- Closes the mouth of one stator slot in a small 460 V motor, so that no wire can work out toward the rotor.
- Slot, measured from the motor's axis: radius 24.2 to 35 mm, 4.7 mm wide at the inner end and 8.5 mm at the outer, corners of 1.2 mm. Its mouth is 2.2 mm wide.
- The core is 34 mm long. The end turns begin 3 mm beyond each end face.
- A 0.25 mm insulating liner covers the slot's wall from radius 25.6 mm outward.
- Wire: 0.335 mm enamelled, packed tightly, baked after winding.
- The iron round it reaches about 100 °C.
- 108,000 a year.

Every bit of thickness here is taken from the copper, so the wedge is a trough of 0.25 mm polyester film instead of a solid strip. It is cut on a steel-rule die and folded hot to the slot's shape.

The floor of the trough spans the 2.2 mm mouth. The sides run up inside the liner to radius 28 mm, which laps the two films by 2.4 mm and leaves no straight path from wire to iron. The packed wire presses the sides against the liner.

At 39 mm long it stands 2.5 mm out of the core at each end. That insulates the sharp edge of the end sheets and stays 0.5 mm short of the end turns.

The part in CadQuery (millimetres):

```python
"""Slot wedge. Closes the slot's mouth, and laps inside the liner."""

import cadquery as cq

CORE_H = 34
SLOT_R = (24.2, 35)
SLOT_W = (4.7, 8.5)
SLOT_CORNER = 1.2
FILM_T = 0.25
FILM_OUT = 2.5
WEDGE_R = 28


def core_slot(radii, widths, inset=0):
    (inner, outer), (narrow, wide) = radii, (w / 2 for w in widths)
    return (
        cq.Workplane("XY", origin=(0, 0, -FILM_OUT))
        .polyline([(inner, -narrow), (outer, -wide), (outer, wide), (inner, narrow)])
        .close()
        .offset2D(-inset, "intersection")
        .extrude(CORE_H + 2 * FILM_OUT)
        .edges("|Z")
        .fillet(SLOT_CORNER - inset)
    )


inset = FILM_T
edge = WEDGE_R

# everything of the slot beyond the wedge's edge
beyond = (
    cq.Workplane("YZ", origin=(edge, 0, 0))
    .rect(2 * SLOT_W[1], 4 * CORE_H)
    .extrude(SLOT_R[1] - edge)
)

film = (
    core_slot(SLOT_R, SLOT_W, inset)
    .cut(core_slot(SLOT_R, SLOT_W, inset + FILM_T))
    .cut(beyond)
)

result = film
```
